- One half of the band that closes the open underside of a prosthetic hand's palm shell and holds the child's hand in it. 20 a year.
- Datum: the shell's rim, its middle line, and the wrist axis.
- Fixing: a flat seat inside the little-finger wall, 25.7 from the middle at 6 above the rim, facing inward and 10° down. Two 2.5 mm screws, with countersunk heads 5 across, sit 14.5 and 46.5 ahead of the wrist axis.
- The other half comes from the opposite wall, 25 wide, with its top face 0.5 above the rim. The two must fasten to each other and adjust to the child.
- When she bends her wrist hard, her palm pushes down on the band with 52 N.
- The screws are driven with this half in place. Sweat, washing, bare skin.

Double-sided hook-and-loop tape, 1.5 mm thick, is band, fastener and adjustment in one. It is laser-cut from 51 mm stock, then the tab is folded up toward the loop side. So the loops face her skin, and the hooks face down and grip the other half, which must lie loops up too.

The band is 25 mm wide. The screw heads leave 27 mm between them, so it passes there and stays clear of the driver. It runs 19 mm past the middle, for a lap of 38 mm with the other half, and its underside lies on the other half's top face.

At the wall it folds up round a 1.5 mm inner radius and widens to a 42 mm tab, which puts both holes two screw diameters from the edges. Of the 52 N, each side takes at least 26 N, or 13 N a screw: 13 / (2.5 × 1.5) = 3.5 MPa on the edge of the hole. A band drawn flat pulls harder than that, so the tab and the lap need a pull test.

CAD program (build123d, mm):

```python
"""Palm strap."""

from math import cos, degrees, radians, sin
from build123d import *

STRAP_SCREW_Y = (14.5, 46.5)
STRAP_SCREW_Z = 6
STRAP_SEAT = 25.7
STRAP_LEAN = 10  # the seats face down so far that a straight driver passes under the opposite rim
STRAP_W, STRAP_T, STRAP_BEND, STRAP_LAP = 25, 1.5, 1.5, 38  # it runs between the screws, clear of the driver
STRAP_SAG = 1  # the other half's underside lies so far below the rim, where the fingertips of a full fist press on it; this half lies on top
STRAP_INNER = (-1, STRAP_T - STRAP_SAG)
STRAP_Y = sum(STRAP_SCREW_Y) / 2
STRAP_SCREW_D = 2.5
STRAP_HOLE = 2.6
STRAP_EDGE = 2 * STRAP_SCREW_D
STRAP_TAB_W = STRAP_SCREW_Y[1] - STRAP_SCREW_Y[0] + 2 * STRAP_EDGE
STRAP_CORNER = 3
STRAP_SEATS = {side: Pos(side * STRAP_SEAT, 0, STRAP_SCREW_Z) * Rot(0, -side * (90 + STRAP_LEAN), 0) for side in (1, -1)}  # z points out of the seat


def strap_fold(z):
    """For a half of the palm strap whose underside lies at z: x where its fold begins, and the straight tape from the fold's end to the screws."""
    lean, radius = radians(STRAP_LEAN), STRAP_BEND + STRAP_T
    leg = (STRAP_SCREW_Z - z - radius * (1 + sin(lean))) / cos(lean)
    return STRAP_SEAT + leg * sin(lean) - radius * cos(lean), leg


def strap_half(side, z):
    """Hook-and-loop tape across the open side of the palm. One end is free; the other is folded up inside, and widens to a tab for two screws"""
    fold, leg = strap_fold(z)
    seat = Plane(STRAP_SEATS[side] * Pos(0, STRAP_Y, 0) * Rot(0, 0, -side * 90))  # y points up the wall
    hinge = Axis((side * fold, 0, z + STRAP_T + STRAP_BEND), (0, -side, 0))
    wide = degrees((STRAP_EDGE - leg) / (STRAP_BEND + STRAP_T / 2))
    with BuildPart() as strap:
        with BuildSketch(Plane.XY.offset(z)) as band:
            with Locations((side * (fold - STRAP_LAP / 2) / 2, STRAP_Y)):
                Rectangle(fold + STRAP_LAP / 2, STRAP_W)
            fillet(band.vertices().group_by(Axis.X)[0 if side > 0 else -1], STRAP_CORNER)
        extrude(amount=STRAP_T)
        revolve(strap.faces().sort_by(Axis.X)[-1 if side > 0 else 0], hinge, 90 + STRAP_LEAN - wide)
        with BuildSketch(seat) as tab:
            with Locations((0, STRAP_EDGE)):
                Rectangle(STRAP_TAB_W, STRAP_EDGE + leg, align=(Align.CENTER, Align.MAX))
            fillet(tab.vertices().group_by(Axis.Y)[-1], STRAP_CORNER)
            with Locations(*[(y - STRAP_Y, 0) for y in STRAP_SCREW_Y]):
                Circle(STRAP_HOLE / 2, mode=Mode.SUBTRACT)
        extrude(amount=STRAP_T)

        # the tab keeps its width some way into the fold
        with BuildSketch(Plane(seat.location * Pos(0, -leg, STRAP_T / 2) * Rot(90, 0, 0))):
            Rectangle(STRAP_TAB_W, STRAP_T)
        revolve(axis=hinge.reverse(), revolution_arc=wide)
    return strap.part


result = strap_half(*STRAP_INNER)
```
